This is the fixed ring of a cycloid gear. Heights z run along its axis toward the motor.
- 52 loose 6 mm pins roll on an 84 mm radius, z 29 to 53; the discs inside reach 83.5 mm.
- Two bearings, 190 mm outside, at z 14 to 29 and 53 to 68; their turning rings stay within 88 mm radius. Shaft seal, 190 mm, at z 3 to 11.
- Housing: 222 H7 bore, joint face at z 69, eight M8 at 45° steps from 0° and two 6 mm dowels at 67.5° and 247.5°, all on 104 mm radius, face O-ring 193 × 1.8.
- M10 × 1 drain plug between seal and bearing; everything passes a 230 mm bore.
- 2,450 N m in an emergency stop; tilting moment 1,760 N m; thrust 11.7 kN.
- The shop cannot grind profiles; an outside grinder can.
- 1,000 a year.

The bearings and the pins have to share one axis, so one piece holds them all. It is sand-cast in ductile iron and turned, with the seats and pilot ground in one holding. The grooves are broached under size, and the outside grinder finishes them true to the seats.

Each groove goes just past half round. Its mouth is 5.98 mm wide, so a 6 mm pin slides in from the end but cannot fall inward. The lands between grooves stand at 83.8 mm, 0.3 mm clear of the discs. Next to each bearing they step back to 88.5 mm, clear of the turning rings.

The seats are 0.02 mm under the bearings' 190 mm, for a press fit. The bolt holes run the full length, and the O-ring groove lies inside them. The drain's 5 mm hole opens at z 11 to 16, so it meets the gap between seal and bearing. Its plug seats 1 mm below the outside. The output end also has two blind M8 threads.

The model, in CadQuery:

```python
"""Pin case. The grooves are broached small, and jig ground true to the bearing seats by an outside gear grinder"""

from math import cos, hypot, radians, sin, tan
import cadquery as cq

PINS = 52
PIN_D = 6
PIN_CIRCLE_R = 84
LEAD, BREAK = 0.5, 0.3  # lead-in chamfer, broken edge
RING_GRIP = 0.02
PILOT_PLAY = 0.02  # off a pilot that centres an axis: h6 or h7 in H7
PITCH = {3: 0.5, 4: 0.7, 5: 0.8, 6: 1, 8: 1.25, 10: 1.5}
TAP_DRILL = {3: 2.5, 4: 3.3, 5: 4.2, 6: 5, 8: 6.8, 10: 8.5}
CLEAR = {4: 4.5, 5: 5.5, 6: 6.6, 8: 9, 10: 11}
DRILL_POINT = 140
MAIN_BEARING = (165, 190, 15)  # angular contact, 40 degrees; a reducer bearing made to order, outside the ISO series: run-out to class P5 of ISO 492, widths 0/-0.05
NEEDLE_CAGE = (20, 26, 12)  # DIN 5405 K20x26x12
OUTPUT_SEAL = (170, 190, 8)  # DIN 3760 form AS, with a dust lip; pressed in flush
CASE_RING = (193, 1.8)
PLUG_D = 10
PLUG_PITCH = 1
CASE_Z0, CASE_Z1 = 3, 69
BOLT_D = 8
OUTER_MAIN_Z = 14
RING_Z0 = OUTER_MAIN_Z + MAIN_BEARING[2]
RING_W = 2 * NEEDLE_CAGE[2]
RING_Z1 = RING_Z0 + RING_W
CASE_D = 222  # h6, in the housing's collar
LAND_R = PIN_CIRCLE_R - 0.2  # between the pins
LAND_RELIEF_R, LAND_RELIEF = 88.5, 0.5  # clear of the main bearings' inner rings
BOLT_R = 104
BOLTS = 8
BOLT_ANGLES = tuple(360 / BOLTS * k for k in range(BOLTS))
CASE_DOWEL_D, CASE_DOWEL_L, CASE_DOWEL_ANGLES = 6, 16, (67.5, 247.5)
CASE_JACK_DEPTH, CASE_JACK_ANGLES = 14, (112.5, 292.5)  # M8
CASE_GROOVE_W, CASE_GROOVE_DEPTH = 2.4, 1.35
CASE_GROOVE_R = (CASE_RING[0] + CASE_RING[1]) / 2
DRAIN_ANGLE, DRAIN_D, DRAIN_SINK = 247.5, 5, 1  # opens between the output seal and the main bearing, so that fresh grease passes every stage
DRAIN_THREAD, DRAIN_DRILLED = 9.5, 11.5  # M10 x 1
DRAIN_Z, DRAIN_SEAT_R = CASE_Z0 + OUTPUT_SEAL[2] + DRAIN_D / 2, CASE_D / 2 - DRAIN_SINK
PLUG_SPOT_D = 15


def polar(r, angle):
    return (r * cos(radians(angle)), r * sin(radians(angle)))


def ring_of(r, angles):
    return [polar(r, a) for a in angles]


def chamfered(corners):
    """The corners of a section as plain points, each chamfer as two."""
    points = []
    for k, (r, z, *size) in enumerate(corners):
        if not size:
            points.append((r, z))
            continue
        for r1, z1, *_ in (corners[k - 1], corners[(k + 1) % len(corners)]):
            share = size[0] / hypot(r1 - r, z1 - z)
            points.append((r + (r1 - r) * share, z + (z1 - z) * share))
    return points


def revolved(corners):
    """The section, turned about z."""
    return cq.Workplane("XZ").polyline(chamfered(corners)).close().revolve(360, (0, 0, 0), (0, 1, 0))


def hole(steps, point=False):
    """The room of a stepped hole that goes down from z = 0, from its corners; it may end in a drill's point."""
    r, z = steps[-1][:2]
    tip = z - r / tan(radians(DRILL_POINT / 2)) if point else z
    return revolved([(0, steps[0][1]), *steps, (0, tip)])


def mouth(d, lead=LEAD):
    return [(d / 2 + lead, 0), (d / 2, -lead)]


def drilled_depth(size, thread):
    return thread + 2 * PITCH[size]


def tapped(size, thread):
    """A blind tapped hole: the thread at its major diameter, and the tap drill below it."""
    core = TAP_DRILL[size] / 2
    return hole([(size / 2, 0), (size / 2, -thread), (core, -thread), (core, -drilled_depth(size, thread))], point=True)


def reamed(d, depth):
    """A blind dowel hole, H7, with the drill's room below it."""
    drill = d / 2 - 0.1
    return hole([*mouth(d, BREAK), (d / 2, -depth), (drill, -depth), (drill, -depth - 1)], point=True)


def facing_up(z):
    return cq.Workplane("XY", origin=(0, 0, z))


def from_above(tool, points, z):
    return facing_up(z).pushPoints(points).eachpoint(lambda loc: tool.val().moved(loc), useLocalCoordinates=True)


def from_below(tool, points, z):
    return from_above(tool.rotate((0, 0, 0), (1, 0, 0), 180), points, z)


def radial(angle, z, r):
    """A place at that angle and radius whose z points outward."""
    return cq.Plane(origin=(*polar(r, angle), z), xDir=(0, 0, -1), normal=(*polar(1, angle), 0))


CASE_OUTSIDE = [((CASE_D - PILOT_PLAY) / 2, CASE_Z0, 1), ((CASE_D - PILOT_PLAY) / 2, CASE_Z1, LEAD)]
CASE_SEAT_R = (MAIN_BEARING[1] - RING_GRIP) / 2
LAND_Z0, LAND_Z1 = RING_Z0 + LAND_RELIEF, RING_Z1 - LAND_RELIEF
CASE_INSIDE = [
    (CASE_SEAT_R, CASE_Z0, 1), (CASE_SEAT_R, RING_Z0), (LAND_RELIEF_R + LAND_RELIEF, RING_Z0), (LAND_RELIEF_R, LAND_Z0), (LAND_R, LAND_Z0),
    (LAND_R, LAND_Z1), (LAND_RELIEF_R, LAND_Z1), (LAND_RELIEF_R + LAND_RELIEF, RING_Z1), (CASE_SEAT_R, RING_Z1), (CASE_SEAT_R, CASE_Z1, LEAD)]
DRAIN = radial(DRAIN_ANGLE, DRAIN_Z, DRAIN_SEAT_R)

pin_grooves = facing_up(RING_Z0).polarArray(PIN_CIRCLE_R, 0, 360, PINS).circle(PIN_D / 2).extrude(RING_W)

core_r = (PLUG_D - PLUG_PITCH) / 2
drain = hole([
    (PLUG_SPOT_D / 2, DRAIN_SINK), (PLUG_SPOT_D / 2, 0), (PLUG_D / 2, 0), (PLUG_D / 2, -DRAIN_THREAD), (core_r, -DRAIN_THREAD), (core_r, -DRAIN_DRILLED),
    (DRAIN_D / 2, -DRAIN_DRILLED), (DRAIN_D / 2, CASE_SEAT_R - DRAIN_SEAT_R - 1)])

ring_groove = (
    facing_up(CASE_Z1)
    .circle(CASE_GROOVE_R + CASE_GROOVE_W / 2)
    .circle(CASE_GROOVE_R - CASE_GROOVE_W / 2)
    .extrude(-CASE_GROOVE_DEPTH)
)

bolt_holes = (
    facing_up(CASE_Z0)
    .pushPoints(ring_of(BOLT_R, BOLT_ANGLES))
    .circle(CLEAR[BOLT_D] / 2)
    .extrude(CASE_Z1 - CASE_Z0)
)

result = (
    revolved(CASE_OUTSIDE + CASE_INSIDE[::-1])
    .cut(pin_grooves)
    .cut(cq.Workplane(obj=drain.val().moved(DRAIN.location)))
    .cut(ring_groove)
    .cut(bolt_holes)
    .cut(from_above(reamed(CASE_DOWEL_D, CASE_DOWEL_L / 2), ring_of(BOLT_R, CASE_DOWEL_ANGLES), CASE_Z1))
    .cut(from_below(tapped(8, CASE_JACK_DEPTH), ring_of(BOLT_R, CASE_JACK_ANGLES), CASE_Z0))
)
```
